Between a belt feeder and a measuring wheel, copper tube passes through a hardened bush, 20 mm outside and 22 mm long, that is changed with the tube size; this part holds the bush on the tube's line. Its support is the flat front of a steel frame, 16 mm behind the tube's axis, on an upright that runs from 31 to 54 mm upstream of the wheel's axle and can be drilled from behind; two screw heads 13 mm across stand on that face at 45 mm upstream, 52 mm above and 42 mm below the tube's axis, and the wheel's rim reaches 24 mm upstream. A straying 12.7 mm tube yields at 8,200 N mm, 122 mm from its last grip, so it can press sideways with 8,200/122 = 67 N at most; no oil or chips may reach it, and one is fitted to each of 120 machines a year.

The bush needs a seat square to the frame and a quick way out. A block of C45, 19 x 29 x 47 mm, is milled and reamed to 20 mm through, so the bush stands out 1.5 mm at each end. An M5 set screw from the top holds it and frees it for another tube size.

The block's back lies on the frame, which puts the bore 16 mm in front of it. Below the bore the block runs down to 32 mm under the tube's axis, and there two M4 threads take screws from behind. It stays 3.5 mm clear of the lower screw head on the frame and 11 mm from the wheel.

If the tube pushes forward, the block tips about its lower edge. The upper M4 screw alone would then carry 67 x 32/17 = 126 N, about 14 MPa. The thinnest wall, in front of the bush, is 3 mm.

The part in CadQuery (millimetres):

```python
"""Exit guide."""

from math import ceil
import cadquery as cq


def tap_drill(size, pitch=None):
    return ceil(10 * (size - (pitch or PITCH[size])) - 0.1) / 10


PITCH = {3: 0.5, 4: 0.7, 5: 0.8, 6: 1, 8: 1.25, 10: 1.5, 12: 1.75}
BACKING_Z = (42, 57)
BUSH_D = 20
BUSH_L = 22
FEEDER_PLATE_Y = (32, BACKING_Z[1])
GAUGE_Y = (16, FEEDER_PLATE_Y[0])
EXIT_GUIDE_X, EXIT_GUIDE_Y, EXIT_GUIDE_Z, EXIT_GUIDE_SCREW_Z = (35, 54), (-13, GAUGE_Y[0]), (-32, 15), (-15, -26)


def holes(plane, points, d, depth):
    """Drilled, reamed or tapped holes; a thread is drawn at its major diameter."""
    return plane.pushPoints(points).circle(d / 2).extrude(depth)


def blind_threads(plane, points, size, depth, pitch=None):
    """Tapped to a depth; the core is drilled two pitches further."""
    pitch = pitch or PITCH[size]
    core = holes(plane, points, tap_drill(size, pitch), depth + 2 * pitch)
    return holes(plane, points, size, depth).union(core)


EXIT_BUSH_X = sum(EXIT_GUIDE_X) / 2

bush_plane = cq.Workplane("YZ", origin=(EXIT_GUIDE_X[0], 0, 0))
top_plane = cq.Workplane("XY", origin=(EXIT_BUSH_X, 0, 0))
screw_plane = cq.Workplane("XZ", origin=(EXIT_BUSH_X, EXIT_GUIDE_Y[1], 0))

result = (
    cq.Workplane("XY", origin=(EXIT_GUIDE_X[0], EXIT_GUIDE_Y[0], EXIT_GUIDE_Z[0]))
    .box(
        EXIT_GUIDE_X[1] - EXIT_GUIDE_X[0],
        EXIT_GUIDE_Y[1] - EXIT_GUIDE_Y[0],
        EXIT_GUIDE_Z[1] - EXIT_GUIDE_Z[0],
        centered=False,
    )
    .cut(holes(bush_plane, [(0, 0)], BUSH_D, BUSH_L))
    .cut(holes(top_plane, [(0, 0)], 5, EXIT_GUIDE_Z[1]))
    .cut(blind_threads(screw_plane, [(0, z) for z in EXIT_GUIDE_SCREW_Z], 4, 11))
)
```
